This post guides the brake bolt of a microtome's handwheel and carries the wheel's catch plate. Datum: the bolt's vertical axis, at the deck.

- Deck: M5 threads at ±19 mm, 4 mm inwards.
- Bolt, braked: 11.92 mm thick from 4 to 16 mm height, 7.92 mm above. On its shoulder stands a return spring, 11 mm across, to be held at 13 mm length.
- The drum drags the bolt's pad sideways at 54 mm height: 260 N × 0.5 = 130 N.
- Catch plate: on a vertical face 19 mm outwards, by M5 screws at ±8 mm, 10 mm high, and ±19 mm, 20 mm high. It brings 78 N sideways at 168.5 mm height.
- A brake switch, 8 mm high, lies on top and senses 2.5 mm upwards. An M3 x 12 screw holds it, 15 mm towards the machine's rear and 9 mm outwards. The bolt's flag is at 46.6 mm braked, 45.4 mm free.
- Indoors, dry, wax dust. 300 a year.

The catch plate's load tips the post hardest: 78 N × 168.5 mm = 13,100 N mm. The sole is 52 mm wide, so the far screw has a lever of 45 mm and carries about 290 N, little for an M5. Aluminium 6061-T6 is enough, milled from a block.

The bolt's bore is stepped. From the sole it is 12.1 mm wide and 29 mm deep: 16 mm to the bolt's shoulder and 13 mm for the spring. The 6.5 mm roof above holds the spring down and guides the stem in an 8.2 mm hole. The pad's drag presses there with 130 × 50/31.5 = 206 N, or 206/(7.92 × 6.5) = 4 MPa.

The switch fixes the height of 35.5 mm. Its top is then 3.1 mm under the flag when braked and 1.9 mm when free, on either side of its 2.5 mm range.

The deck screws' heads are sunk to 16 mm above the sole, so 25 mm screws reach the deck. Their 5.5 mm holes let the post be shifted until the bolt runs freely.

The part in OpenSCAD (millimetres):

```openscad
// Brake post. The origin is 120 mm inwards of the brief's datum and 66 mm below it;
// x runs to the machine's rear, y inwards.

$fn = 96;
eps = 0.01;

SIDES = [-1, 1];
PITCH = [[3, 0.5], [4, 0.7], [5, 0.8], [6, 1], [8, 1.25]];  // ISO 261 coarse
CLEAR = [[3, 3.4], [4, 4.5], [5, 5.5], [6, 6.6]];  // ISO 273 medium
DECK = 66;
BRAKE_Y = -120;
POST_Y = [-139, -108];
POST_TOP = 101.5;
BRAKE_SPRING_Z = [82, 95];
POST_SCREWS = [for (s = SIDES) [s * 19, -116]];
CATCH_SCREWS = [for (s = SIDES, p = [[8, 76], [19, 86]]) [s * p[0], p[1]]];
SENSOR_HOLE = 15;

// A box between limits, with its upright edges rounded.
module block(xs, ys, zs, r) {
    translate([xs[0], ys[0], zs[0]])
        linear_extrude(zs[1] - zs[0])
            offset(r = r) offset(delta = -r)
                square([xs[1] - xs[0], ys[1] - ys[0]]);
}

// A hole along +z from the face at z = 0.
module drill(d, depth) {
    translate([0, 0, -eps])
        cylinder(d = d, h = depth + eps);
}

// A blind thread, with its core hole three pitches deeper.
module tap(d, depth) {
    pitch = lookup(d, PITCH);
    drill(d, depth);
    drill(d - pitch, depth + 3 * pitch);
}

module post() {
    difference() {
        block([-26, 26], POST_Y, [DECK, POST_TOP], r = 2);

        translate([0, BRAKE_Y, DECK]) {
            drill(8.2, POST_TOP - DECK + eps);
            drill(12.1, BRAKE_SPRING_Z[1] - DECK);
        }

        for (p = POST_SCREWS) translate([p[0], p[1], DECK]) {
            drill(lookup(5, CLEAR), POST_TOP - DECK + eps);
            translate([0, 0, 16])
                cylinder(d = 9.5, h = POST_TOP - DECK);
        }

        for (p = CATCH_SCREWS)
            translate([p[0], POST_Y[0], p[1]])
                rotate([-90, 0, 0])
                    tap(5, 9);

        translate([SENSOR_HOLE, BRAKE_Y - 9, POST_TOP])
            rotate([180, 0, 0])
                tap(3, 5);
    }
}

post();
```
